Eight shielded pairs, each 1.6 x 0.9 mm in its foil, are soldered to the rear end of a circuit card, four to a face. This part holds them at their pitch during soldering and afterwards. It also has to be joined electrically to the card's ground.

The card is 1.0 mm thick and 14 mm wide. Pair centres lie 2.4 and 4.8 mm either side of its centre line. A notch in the middle of the rear edge, 1.2 mm wide and 1.6 mm deep with a round end, is there to locate the part. Ground pads on both faces take up the first 1.5 mm of card; ahead of that the wires need the space. Everything is later potted in a block 16 mm wide and 5.4 mm thick. The part sees reflow heat once. We need 600,000 a year.

A moulded plastic comb could hold the pairs but could not be soldered to ground. I die-cast it in zinc, which survives reflow, and plate it with copper, nickel and then tin so that solder wets it.

It is 12.8 x 4 mm and 3 mm long, half of it over the card. The gap for the card is 1.24 mm at the card's edge, leaving 0.12 mm for solder on each face. A web 1.1 mm wide at its root bridges that gap and sits in the card's notch with 0.1 mm of play, so the comb is placed sideways by the card itself.

Each face has four open channels, 1.7 mm wide, so a 1.6 mm pair is laid in from outside. The narrow teeth between them taper from 0.7 to 0.6 mm, still thick enough to cast. One degree of draft lets the outline and the channels leave the die. The card gap and the web have the same degree, because with plain walls 1.5 mm deep the comb could stick on the steel that forms them. The gap opens from 1.24 mm at the card's edge to 1.29 mm at the front, where the solder is 0.15 mm thick, and the web narrows from 1.1 to 1.07 mm at its tip.

CAD program (OpenSCAD, mm):

```openscad
// Pair organiser. A comb that straddles the card's rear edge, with a channel for each pair on both faces and a web in the card's notch.

$fn = 96;

DRAFT = 1;
EDGE = 0.3;
CARD_T = 1;
PAD_PITCH = 0.8;
LANES = [for (k = [-6, -3, 3, 6]) k * PAD_PITCH];
COMB_L = 3;
COMB_W = 12.8;
COMB_T = 4;
CHANNEL_W = 1.7;
SOLDER_GAP = 0.12;
PILOT_WEB_L = 1;
PILOT_WEB_W = 1.1;

floor = CARD_T / 2 + SOLDER_GAP;
flare = COMB_L * tan(DRAFT);
eps = 0.01;

// Block that is w x h at z = 0 and narrows upwards; it starts eps below, along the same draft
module drafted_block(w, h, length) {
    base = [w, h] + 2 * eps * tan(DRAFT) * [1, 1];
    tip = [w, h] - 2 * length * tan(DRAFT) * [1, 1];
    translate([0, 0, -eps])
        linear_extrude(height = length + eps, scale = [tip[0] / base[0], tip[1] / base[1]])
            square(base, center = true);
}

module comb() {
    translate([-COMB_L / 2, 0, 0])
        rotate([90, 0, 90])
            hull()
                for (x = [-1, 1], y = [-1, 1])
                    translate([x * (COMB_W / 2 - EDGE), y * (COMB_T / 2 - EDGE), 0])
                        cylinder(h = COMB_L, r1 = EDGE, r2 = EDGE - flare);
}

// The channels are widest at the front and narrow towards the back
module channels() {
    for (y = LANES, side = [-1, 1])
        translate([COMB_L / 2, y, side * (floor + COMB_T / 2)])
            rotate([0, -90, 0])
                drafted_block(COMB_T + 2 * flare, CHANNEL_W + 2 * flare, COMB_L + eps);
}

// So is the card's slot, which ends at the card's edge
module card_slot() {
    translate([COMB_L / 2, 0, 0])
        rotate([0, -90, 0])
            drafted_block(2 * floor + flare, COMB_W + flare, COMB_L / 2);
}

// The web narrows towards its tip, and runs into the comb above and below the slot
module web() {
    rotate([90, 0, 90])
        drafted_block(PILOT_WEB_W, 2 * (floor + flare), PILOT_WEB_L);
}

union() {
    difference() {
        comb();
        channels();
        card_slot();
    }
    web();
}
```
